A drone's parachute lies packed under a hatch on its back and must slide out without catching. Design the box that holds it. Stations are from the nose, heights from the chord plane, in mm.

- Room for at least 0.5 litres.
- It goes in from above through an opening 126 wide, from station 282 to 416.
- It stands on four M3 posts at height -6.4, offsets ±51, stations 322 and 378.
- The hatch's inside is at about 60, 57 and 54 over stations 306, 356 and 406, and lower to the sides. A beam 8 wide hangs 12 below it on the centreline; from station 384 it tapers, to 3.2 below the hatch at station 406.
- Bars 8 mm thick cross at station 301, height 39, and station 414, height 17. Lines from the front bar, at offsets ±50, pull up with 880 N in all and must not touch the box.
- A spring in the pack pushes down with 8 N.
- 60 a year.

Nothing heavy rests on this box: its job is to be smooth. So it is thin, with walls of 0.8 mm and a floor of 1.2 mm, printed in ASA on its floor in one piece, without a joint to snag cloth. The ridge where the print's layers start, the rim and the edges of the cut-outs are sanded smooth.

In plan it is 123 x 100 mm with 10 mm corners. That passes the opening with 1.5 mm to spare on each side and stands between the two bars. The rim follows the hatch 5.5 mm below it, which gives about 0.6 litres.

The front lines would cut into a full wall. Both front corners are therefore open above height 30, outside offset 26 and for 7 mm back, and the lines leave freely. A notch 28 mm wide in the front wall clears the hatch's beam by 2 mm below. The rear wall needs none: there the beam has tapered, and passes about 2 mm over the rim.

Four 3.4 mm holes in the floor take the screws.

CAD program (FreeCAD, mm):

```python
"""Parachute box; y is minus the station. Its smooth walls keep the canopy off the ledge, the latch and the leads; the bridle's front legs pass through its open corners, and never bear on it."""

import math
import FreeCAD as App
import Part
from FreeCAD import Vector

ROOT, TIP, TAIL = 179, 861, 749  # wing seam, winglet seam, end of the tail cone
TAIL_R = 24.6  # inside the tail cone
LEADING = [(0, 1), (35, 9), (58, 27), (81, 68), (105, 127), (128, 173), (151, 201), (ROOT, 221), (215, 240.5), (260, 264.5), (TIP, 585)]  # offset, station
TRAILING = [(0, 704), (20, 696), (38, 679), (57, 661), (88, 639), (130, 622), (ROOT, 616), (256, 619), (348, 630), (415, 644), (480, 662), (560, 684.5), (TIP, 771)]
CROWN = [(0, 61), (40, 59), (71, 53), (105, 43), (140, 34), (ROOT, 28), (260, 23), (415, 18.5), (600, 15.3), (TIP, 11.3)]  # offset, greatest height
SPINE = [(250, 10, 60), (350, 30, 70), (440, 37, 74), (520, 36, 73), (600, 31, 66), (640, 27.8, 59), (661, 26.4, 50), (682, 25.3, 37.5), (703, 24.7, 27.6),
         (718, TAIL_R, 24.9), (730, TAIL_R, TAIL_R), (TAIL, TAIL_R, TAIL_R), (800, TAIL_R, TAIL_R)]  # station, height and half width of the ridge that becomes the tail cone
SCOOP_FROM, SCOOP_CREST, SCOOP_TO, SCOOP_HIGH, SCOOP_HALF = 616, 644, 722, 4, 22  # hood of the cooling intake
CHORD_SHARES = (0, 0.0125, 0.05, 0.1, 0.2, 0.3, 0.4, 0.5, 0.6, 0.7, 0.8, 0.9, 1)
BODY_FOIL = (0, 0.28, 0.54, 0.73, 0.93, 1, 0.99, 0.93, 0.83, 0.68, 0.49, 0.26, 0)
ROOT_FOIL = (0, 0.25, 0.52, 0.72, 0.94, 1, 0.95, 0.82, 0.65, 0.47, 0.31, 0.155, 0)
REFLEX_FOIL = (0, 0.24, 0.49, 0.68, 0.87, 0.9, 0.8, 0.6, 0.38, 0.215, 0.13, 0.063, 0)
REFLEX_FROM, REFLEX_TO = 190, 400  # the reflex grows between these offsets; it trims the aircraft at 18 m/s with the elevons within 2 degrees of neutral
EDGE_ROUND = 0.5  # half thickness inside the trailing edge
RIM = 0.075  # half the glue line between an upper and a lower skin
SHEET = 2
FLOOR_Z = -24
BOARD_S = 350
BOARD_L = 110
BOARD_W = 64
BOARD_T = 1.6
BOARD_STAND = 3
BOARD_HOLES = [(a * (BOARD_L / 2 - 4), b * (BOARD_W / 2 - 4)) for a in (-1, 1) for b in (-1, 1)]
POST_H = 12
CHUTE_S, BOX_L, BOX_W, BOX_CORNER, BOX_WALL, BOX_FLOOR, BOX_RIM = 356, 100, 123, 10, 0.8, 1.2, 5.5  # the box stands between the bridle's bars; its rim lies so far under the hatch
BOX_GAP_X, BOX_GAP_L, BOX_GAP_Z = 26, 7, 30  # the box's front corners are cut away beyond this offset, so far back and down to this height
KEEPER_BEAM = 12
BOX_NOTCH_W = 28  # in the box's front wall, for the keeper, which is the hatch's beam
M3_CLEAR = 3.4
RIGHT, LEFT = 1, -1
SIDES = (RIGHT, LEFT)


def fair(table):
    """The natural cubic spline through (u, value) rows, straight beyond its ends."""
    u, v = zip(*table)
    n = len(u) - 1
    h = [b - a for a, b in zip(u, u[1:])]
    slope = [(b - a) / step for a, b, step in zip(v, v[1:], h)]
    pivot, rest, bend = [1.0] * n, [0.0] * n, [0.0] * (n + 1)
    for i in range(1, n):
        share = h[i - 1] / pivot[i - 1] if i > 1 else 0
        pivot[i] = 2 * (h[i - 1] + h[i]) - share * h[i - 1]
        rest[i] = 6 * (slope[i] - slope[i - 1]) - share * rest[i - 1]
    for i in range(n - 1, 0, -1):
        bend[i] = (rest[i] - h[i] * bend[i + 1]) / pivot[i]

    def at(t):
        i = min(max(sum(knot <= t for knot in u) - 1, 0), n - 1)
        d = min(max(t - u[i], 0), h[i])
        start = slope[i] - h[i] * (2 * bend[i] + bend[i + 1]) / 6
        jerk = (bend[i + 1] - bend[i]) / h[i]
        return v[i] + d * (start + d * (bend[i] / 2 + d * jerk / 6)) + (t - u[i] - d) * (start + d * (bend[i] + d * jerk / 2))

    return at


def both_sides(table):
    return fair([(-x, v) for x, v in table[:0:-1]] + table)


def columns(table):
    return [fair([(row[0], row[k]) for row in table]) for k in range(1, len(table[0]))]


def foil(shares):
    return fair([(math.sqrt(c), h) for c, h in zip(CHORD_SHARES, shares)])


def ease(t):
    return math.sin(math.pi / 2 * min(max(t, 0), 1)) ** 2


def spaced(a, b, count):
    return [a + (b - a) * k / count for k in range(count + 1)]


leading = both_sides(LEADING)
trailing = both_sides(TRAILING)
greatest = both_sides(CROWN)
body_foil, root_foil, reflex_foil = (foil(shares) for shares in (BODY_FOIL, ROOT_FOIL, REFLEX_FOIL))
spine_height, spine_width = columns(SPINE)


def height(x, s):
    """How far the forming tool of the upper skin stands from its parting plane."""
    front, back = leading(x), trailing(x)
    wing = spine = 0
    if front < s < back:
        share, full = (s - front) / (back - front), 1 - ease(abs(x) / (ROOT + 40))
        reflex = ease((abs(x) - REFLEX_FROM) / (REFLEX_TO - REFLEX_FROM))
        shape = sum(part * section(math.sqrt(share)) for part, section in ((full, body_foil), (1 - full - reflex, root_foil), (reflex, reflex_foil)))
        wing = greatest(x) * shape + EDGE_ROUND * share * math.sqrt(math.tanh((back - s) / 2))
    high, wide = spine_height(s), spine_width(s)
    if high > 1 and abs(x) < wide:
        oval = math.sqrt(1 - (x / wide) ** 2)
        spine = high * (0.95 * oval ** ((wide / high) ** 1.7) + 0.05 * oval)
    scoop = ease((s - SCOOP_FROM) / (SCOOP_CREST - SCOOP_FROM)) * ease((SCOOP_TO - s) / (SCOOP_TO - SCOOP_CREST)) * ease(1 - abs(x) / SCOOP_HALF)
    return (wing ** 5 + spine ** 5) ** 0.2 + SCOOP_HIGH * scoop


def skin_z(x, s):
    """The height of the inside of the upper skin."""
    return height(x, s) + RIM


def curve(points):
    spline = Part.BSplineCurve()
    spline.interpolate(Points=points, Parameters=[float(k) for k in range(len(points))])
    return spline.toShape()


def strip(inner, outer):
    """The closed section of a skin between two rows of points."""
    return Part.Wire([curve(inner), Part.LineSegment(inner[-1], outer[-1]).toShape(), curve(outer[::-1]), Part.LineSegment(outer[0], inner[0]).toShape()])


def patch(low, high, x, s, width, length):
    """A layer that follows the upper skin over a rectangle about (x, s)."""
    rows = spaced(s - length / 2, s + length / 2, 10)
    sections = [strip(*([Vector(u, -v, skin_z(u, v) + grow) for v in rows] for grow in (low, high)))
                for u in spaced(x - width / 2, x + width / 2, 8)]
    return Part.makeLoft(sections, True, False, False, 8)


BOARD_POSTS = [(x, y - BOARD_S) for x, y in BOARD_HOLES]
FLOOR_TOP = FLOOR_Z + SHEET / 2
BOARD_Z = FLOOR_TOP + BOARD_STAND
BOX_Z = BOARD_Z + BOARD_T + POST_H


def bay_deck(depth):
    """All that lies higher than so far under the centre hatch."""
    return patch(-depth, 30, 0, CHUTE_S, BOX_W + 10, BOX_L + 60)


def rounded_box(length, width, high, corner, axis, radius):
    """A box from its low corner, with the four edges along an axis rounded."""
    block = Part.makeBox(length, width, high, corner)
    edges = [e for e in block.Edges if abs(e.tangentAt(e.FirstParameter).dot(axis)) > 0.9]
    return block.makeFillet(radius, edges)


X_MIN, Y_MIN = -BOX_W / 2, -CHUTE_S - BOX_L / 2
FRONT_S = CHUTE_S - BOX_L / 2
ALONG_Y, ALONG_Z = Vector(0, 1, 0), Vector(0, 0, 1)

box = rounded_box(BOX_W, BOX_L, 66, Vector(X_MIN, Y_MIN, BOX_Z), ALONG_Z, BOX_CORNER)
inside = rounded_box(BOX_W - 2 * BOX_WALL, BOX_L - 2 * BOX_WALL, 66,
                     Vector(X_MIN + BOX_WALL, Y_MIN + BOX_WALL, BOX_Z + BOX_FLOOR), ALONG_Z, BOX_CORNER - BOX_WALL)
box = box.cut(inside)
box = box.cut(bay_deck(BOX_RIM))

for side in SIDES:
    gap_x = side * (BOX_GAP_X + BOX_W / 2) - BOX_W / 2
    box = box.cut(rounded_box(BOX_W, 2 * BOX_GAP_L, BOX_W, Vector(gap_x, -FRONT_S - BOX_GAP_L, BOX_GAP_Z), ALONG_Y, 8))

notch_z = skin_z(0, FRONT_S) - KEEPER_BEAM - 2
box = box.cut(rounded_box(BOX_NOTCH_W, 2 * BOX_GAP_L, BOX_W, Vector(-BOX_NOTCH_W / 2, -FRONT_S - BOX_GAP_L, notch_z), ALONG_Y, 4))

for x, y in BOARD_POSTS:
    box = box.cut(Part.makeCylinder(M3_CLEAR / 2, 4 * BOX_FLOOR, Vector(x, y, BOX_Z - 2 * BOX_FLOOR)))

result = box
Part.show(result)
```
